This panel closes the back of a rack power shelf and lets its cooling air out. Measure from the middle of the shelf's lower front edge (x right, y back, z up, mm).

1. It fits inside the case: side walls at x ±219.8, floor at z 1.2, cover's underside at z 175.8, rear edge at y 350.
2. M3 screws come from outside: through the sides at y 341.5, z 25 and 152; through the floor at x 0, y 341.5.
3. Lips under the cover run along both sides as far as y 335.
4. 31 l/s of warm air comes from outlets at y 257, between x ±184 and z 6 to 84.
5. Parts at 220 V lie ahead of y 282. A 12 mm finger must not reach them.
6. The cover's rear edge has no screws and needs support.
7. The panel must be bonded to the case. 1,500 are needed yearly.

Air and finger safety pull against each other, so the opening is a field of small holes. They are 5 mm across, in 14 staggered rows of 60, at 6.5 x 5.6 mm. That leaves 54% of the field open: 840 x 19.6 = 16,500 mm2, and 31 l/s passes at about 1.9 m/s. The webs are 1.5 mm, wider than the 1.2 mm sheet is thick, so a cluster punch can cut them.

The field spans z 8.5 to 86.3, in line with the outlets. Above it the sheet is solid.

Four 14 mm flanges point forward. Those at the sides and floor carry five drawn M3 collars. The top one supports the cover's edge. All end at y 336, 1 mm behind the case's lips.

The material is galvanised steel, punched, folded and powder coated; the collars and their seats stay bare for the earth bond.

CAD program (FreeCAD, mm):

```python
"""Rear panel."""

import math

import FreeCAD as App
import Part
from FreeCAD import Vector

X, Y, Z = Vector(1, 0, 0), Vector(0, 1, 0), Vector(0, 0, 1)

WIDTH, DEPTH, HEIGHT = 442, 350, 177
SHEET = 1.2
BEND = 2 * SHEET
LIP = 14
SIDE, INSIDE, TOP = WIDTH / 2, WIDTH / 2 - SHEET, HEIGHT - SHEET
LIP_SCREW = 8.5  # from a flange's back to its screws
VENT_D, VENT_PITCH, VENT_COUNT, VENT_Z = 5, (6.5, 5.6), (60, 14), 11  # rear grille


def side_screws(side, spots):
    return [(Vector(side * SIDE, y, z), X * side) for y, z in spots]


REAR_SCREWS = [p for s in (-1, 1) for p in side_screws(s, [(DEPTH - LIP_SCREW, z) for z in (25, 152)])]
REAR_SCREWS += [(Vector(0, DEPTH - LIP_SCREW, 0), Z * -1)]


def flange(start, end, out, up, leg, t=SHEET):
    """A square bend and its leg. start and end lie on the sharp outer corner; out points off the base, up along the leg."""
    start, end = Vector(*start), Vector(*end)
    c = math.sqrt(0.5)

    def at(x, y):
        return start + out * x + up * y

    outer = Part.Arc(at(-2 * t, 0), at(-2 * t + 2 * t * c, 2 * t - 2 * t * c), at(0, 2 * t)).toShape()
    sides = Part.makePolygon([at(0, 2 * t), at(0, leg), at(-t, leg), at(-t, 2 * t)]).Edges
    inner = Part.Arc(at(-t, 2 * t), at(-2 * t + t * c, 2 * t - t * c), at(-2 * t, t)).toShape()
    foot = Part.LineSegment(at(-2 * t, t), at(-2 * t, 0)).toShape()
    return Part.Face(Part.Wire([outer, *sides, inner, foot])).extrude(end - start)


def collars(body, places, under=SHEET, t=SHEET):
    """Drawn collars, tapped M3, in a sheet that lies so far under the screw heads."""
    depth = t + 1.1
    seats = [(point - normal * under, normal * -1) for point, normal in places]
    body = body.fuse([Part.makeCylinder((3 + t) / 2, depth, seat, inward) for seat, inward in seats])
    return body.cut([Part.makeCylinder(3 / 2, depth, seat, inward) for seat, inward in seats])


def vent_centres():
    (across, up), (columns, rows) = VENT_PITCH, VENT_COUNT
    return [((i + j % 2 / 2 - (columns - 0.5) / 2) * across, VENT_Z + j * up) for j in range(rows) for i in range(columns)]


edge, low, high = INSIDE - BEND, SHEET + BEND, TOP - BEND
panel = Part.makeBox(2 * edge, SHEET, high - low, Vector(-edge, DEPTH - SHEET, low))
vents = [Part.makeCylinder(VENT_D / 2, SHEET, Vector(x, DEPTH, z), Y * -1) for x, z in vent_centres()]
panel = panel.cut(Part.makeCompound(vents))

flanges = []
for s in (-1, 1):
    flanges.append(flange((s * INSIDE, DEPTH, low), (s * INSIDE, DEPTH, high), X * s, Y * -1, LIP))
for z, out in ((SHEET, Z * -1), (TOP, Z)):
    flanges.append(flange((-edge, DEPTH, z), (edge, DEPTH, z), out, Y * -1, LIP))
panel = panel.fuse(flanges)

result = collars(panel, REAR_SCREWS).removeSplitter()
Part.show(result)
```
